The last gear of a model servo turns the horn and tells a potentiometer its angle. Heights are from the underside of its teeth, on its own axis, in mm.

- Driven by a 10-tooth pinion, module 0.5, shifted +0.4, 10.5 away, from -0.1 to 4.35; ratio 3.2.
- Above that pinion turns a wheel 14.1 across, from 4.35 to 7.15.
- Ball bearings: 5 x 9 x 2.5 from height 0, on a fixed spigot inside the gear; 6 x 10 x 2.5 from 7.9, in the cover.
- Potentiometer blade: split, 1.7 thick, 3 wide, tip at 4.5; at mid-travel its width lies along the line to the pinion; no play, and it must pull apart by hand.
- Stops at ±95 degrees: two fixed blocks, undersides at 4.5, faces 1.7 past the axis toward the pinion, starting 5 to either side.
- Horn: 25-tooth spline, 5.9 across, M3 screw, shaft end at 15.25.
- Load: 0.64 N m, with 32 N sideways at the horn.

Make 200,000 a year.

The teeth carry 0.64 N m / 8 mm = 80 N, too much for plastic at this size, so the gear is steel. At this volume powder pressing pays: teeth, spline, stop stud and drive slot come out of one die. The bearing seats, the neck under the spline and the thread are cut afterwards.

The ratio asks for 32 teeth, made 4 mm wide. The lower bearing sits in a recess inside the wheel. Above the wheel the shaft is 6.5 mm thick, which passes the neighbouring wheel by 0.2 mm.

The stud is 2.4 mm across, 2 mm high and 5.7 mm from the axis. It takes 112 N at stall; even at its tip that bends the root with only about 165 MPa.

The drive slot narrows by 5 degrees a side from 1.88 mm, so it pinches the blade's prongs and still lets go. The journal is 5.99 mm, larger than the spline, and the upper bearing slides on over both.

The part in FreeCAD (millimetres):

```python
"""Output gear."""

import math
import FreeCAD as App
import Part
from FreeCAD import Vector

SHAFT_TOP = 45.2
SPLINE_D, SPLINE_TEETH, SPLINE_L, SPLINE_BREAK = 5.9, 25, 3.3, 0.25  # the 25-tooth spline of standard servo horns
SPLINE_ROOT_D, SPLINE_TIP, SPLINE_GROOVE, NECK_D = 5.35, 0.12, 90, 5.1  # V grooves of 90 degrees between narrow tips
HORN_THREAD, HORN_PITCH = 3.0, 0.5  # M3
HORN_THREAD_L, HORN_DRILL_L = 6.0, 7.6
MESH_4 = (0.5, 10, 32, 0.06)
PRESSURE_ANGLE, SHIFT = 20, 0.4  # pinions are shifted out, wheels in
FACE_1 = 1.2
FACE_2 = 1.8
FACE_4 = 4.0
DECK = 25.5
THRUST_H = 0.6
END_PLAY = 0.05
GEAR_GAP = 0.35
FLOAT = 0.15
FIRST_Z = DECK + THRUST_H + END_PLAY
SECOND_Z = FIRST_Z + FACE_1 + GEAR_GAP
THIRD_Z = SECOND_Z + FACE_2 + GEAR_GAP
OUTPUT_Z = THIRD_Z + 0.1
STEEL_PRESS = 0.006
JOURNAL_PLAY = 0.01
UPPER_BEARING, UPPER_BEARING_Z = (6.0, 10.0, 2.5), 37.85  # MR106: bore, outside, width
LOWER_BEARING = (5.0, 9.0, 2.5)  # MR95: 169 N static, against 100 N from teeth and horn at stall
SHOULDER_D = 6.5
SHOULDER_Z = UPPER_BEARING_Z - FLOAT
RELIEF = 0.3
LEAD_IN = 0.3
SLOT_W, SLOT_L, SLOT_DEPTH, PUNCH_DRAFT = 1.88, 4.5, 2.0, 5  # drive slot at its mouth; it closes in on the potentiometer's blade
STOP_D = 2.4
STOP_H = 2.0
STOP_R = 5.7


def slope(angle):
    return math.tan(math.radians(angle))


def turned(point, angle):
    return App.Rotation(Vector(0, 0, 1), angle).multVec(point)


def tooth_plan(z, module, count, shift, backlash=0.0, start=0.0):
    """Involute teeth with round roots; the first tooth points to the angle start."""
    a, pitch = math.radians(PRESSURE_ANGLE), module * count / 2
    base, root = pitch * math.cos(a), pitch - module * (1.25 - shift)
    tip, foot = pitch + module * (1 + shift), max(base, root + 0.4 * module)

    def involute(t):
        return math.tan(t) - t

    def half(r):
        return math.degrees((math.pi / 2 + 2 * shift * math.tan(a) - backlash / module) / count + involute(a) - involute(math.acos(base / r)))

    def point(r, turn):
        return turned(Vector(r, 0, z), turn)

    flank, step = (foot, 0.6 * foot + 0.4 * tip, tip), 360 / count
    arcs = []
    for turn in (start + k * step for k in range(count)):
        rising = [point(r, turn - half(r)) for r in flank]
        falling = [point(r, turn + half(r)) for r in flank[::-1]]
        arcs += [
            rising,
            (rising[-1], point(tip, turn), falling[0]),
            falling,
            (falling[-1], point(root, turn + step / 2), point(foot, turn + step - half(foot))),
        ]
    return Part.Face(Part.Wire([Part.Arc(*arc).toShape() for arc in arcs]))


def wheel_plan(z, mesh, toward):
    """A mesh's wheel, with a tooth toward its pinion. It carries all the backlash."""
    return tooth_plan(z, mesh[0], mesh[2], -SHIFT, mesh[3], toward)


def spline_plan(z):
    """Straight-sided teeth with a flat tip and a flat root."""
    step = 360 / SPLINE_TEETH
    tip = turned(Vector(SPLINE_D / 2, 0, z), math.degrees(SPLINE_TIP / SPLINE_D - math.pi / SPLINE_TEETH))
    root = Vector(SPLINE_ROOT_D / 2, tip.y + (tip.x - SPLINE_ROOT_D / 2) * slope(SPLINE_GROOVE / 2), z)
    groove = (tip, root, Vector(root.x, -root.y, z), Vector(tip.x, -tip.y, z))
    corners = [turned(corner, (k + 0.5) * step) for k in range(SPLINE_TEETH) for corner in groove]
    return Part.Face(Part.makePolygon(corners + corners[:1]))


def stop_stud():
    return Part.makeCone(STOP_D / 2, STOP_D / 2 - STOP_H * slope(PUNCH_DRAFT), STOP_H, Vector(-STOP_R, 0, FACE_4))


def slot_wire(z, length, width):
    x, r = (length - width) / 2, width / 2
    return Part.Wire([
        Part.LineSegment(Vector(-x, -r, z), Vector(x, -r, z)).toShape(),
        Part.Arc(Vector(x, -r, z), Vector(x + r, 0, z), Vector(x, r, z)).toShape(),
        Part.LineSegment(Vector(x, r, z), Vector(-x, r, z)).toShape(),
        Part.Arc(Vector(-x, r, z), Vector(-x - r, 0, z), Vector(-x, -r, z)).toShape(),
    ])


def tapered_slot(z, length, width, depth, draft):
    inset = 2 * depth * slope(draft)
    return Part.makeLoft([slot_wire(z, length, width), slot_wire(z + depth, length - inset, width - inset)], True, True)


def drive_hollow():
    """Over the lower bearing: the relief for its inner ring, and the drive slot with its lead-in."""
    mouth = LOWER_BEARING[2] + RELIEF
    hollow = Part.makeCylinder(SHOULDER_D / 2, mouth)
    hollow = hollow.fuse(tapered_slot(mouth, SLOT_L, SLOT_W, SLOT_DEPTH, PUNCH_DRAFT))
    hollow = hollow.fuse(tapered_slot(mouth, SLOT_L + 2 * LEAD_IN, SLOT_W + 2 * LEAD_IN, 2 * LEAD_IN, 45))
    return hollow.removeSplitter()


def make_output_gear():
    top, seat = SHAFT_TOP - OUTPUT_Z, SHOULDER_Z - OUTPUT_Z

    # wheel with its stop stud; shoulder and journal of the upper bearing
    wheel = wheel_plan(0, MESH_4, 0).extrude(Vector(0, 0, FACE_4))
    shoulder = Part.makeCylinder(SHOULDER_D / 2, seat - FACE_4, Vector(0, 0, FACE_4))
    journal_l = UPPER_BEARING[2] + FLOAT
    journal = Part.makeCylinder((UPPER_BEARING[0] - JOURNAL_PLAY) / 2, journal_l, Vector(0, 0, seat))
    journal = journal.makeChamfer(SPLINE_BREAK, [e for e in journal.Edges if e.CenterOfMass.z > seat + journal_l - 0.01])

    # neck and spline
    neck = Part.makeCylinder(NECK_D / 2, top - SPLINE_L - seat, Vector(0, 0, seat))
    spline = spline_plan(top - SPLINE_L).extrude(Vector(0, 0, SPLINE_L))
    x = SPLINE_D / 2 - SPLINE_BREAK
    corner = Part.makePolygon([Vector(x, 0, top), Vector(x + 1, 0, top - 1), Vector(x + 1, 0, top), Vector(x, 0, top)])
    spline = spline.cut(Part.Face(corner).revolve(Vector(0, 0, 0), Vector(0, 0, 1), 360))
    gear = wheel.multiFuse([stop_stud(), shoulder, journal, neck, spline]).removeSplitter()

    # tapped hole for the horn screw
    drill_r = (HORN_THREAD - HORN_PITCH) / 2
    tip_h = 0.3 * (HORN_THREAD - HORN_PITCH)
    mouth_r = HORN_THREAD / 2 + SPLINE_BREAK
    gear = gear.cut(Part.makeCylinder(HORN_THREAD / 2, HORN_THREAD_L, Vector(0, 0, top - HORN_THREAD_L)))
    gear = gear.cut(Part.makeCylinder(drill_r, HORN_DRILL_L, Vector(0, 0, top - HORN_DRILL_L)))
    gear = gear.cut(Part.makeCone(0, drill_r, tip_h, Vector(0, 0, top - HORN_DRILL_L - tip_h)))
    gear = gear.cut(Part.makeCone(mouth_r - 2 * SPLINE_BREAK, mouth_r, 2 * SPLINE_BREAK, Vector(0, 0, top - 2 * SPLINE_BREAK)))

    # underside: seat of the lower bearing, and the slot that drives the potentiometer
    gear = gear.cut(Part.makeCylinder((LOWER_BEARING[1] - STEEL_PRESS) / 2, LOWER_BEARING[2]))
    gear = gear.cut(Part.makeCone(LOWER_BEARING[1] / 2 + LEAD_IN, LOWER_BEARING[1] / 2 - LEAD_IN, 2 * LEAD_IN))
    gear = gear.cut(drive_hollow())
    return gear.removeSplitter()


result = make_output_gear()
Part.show(result)
```
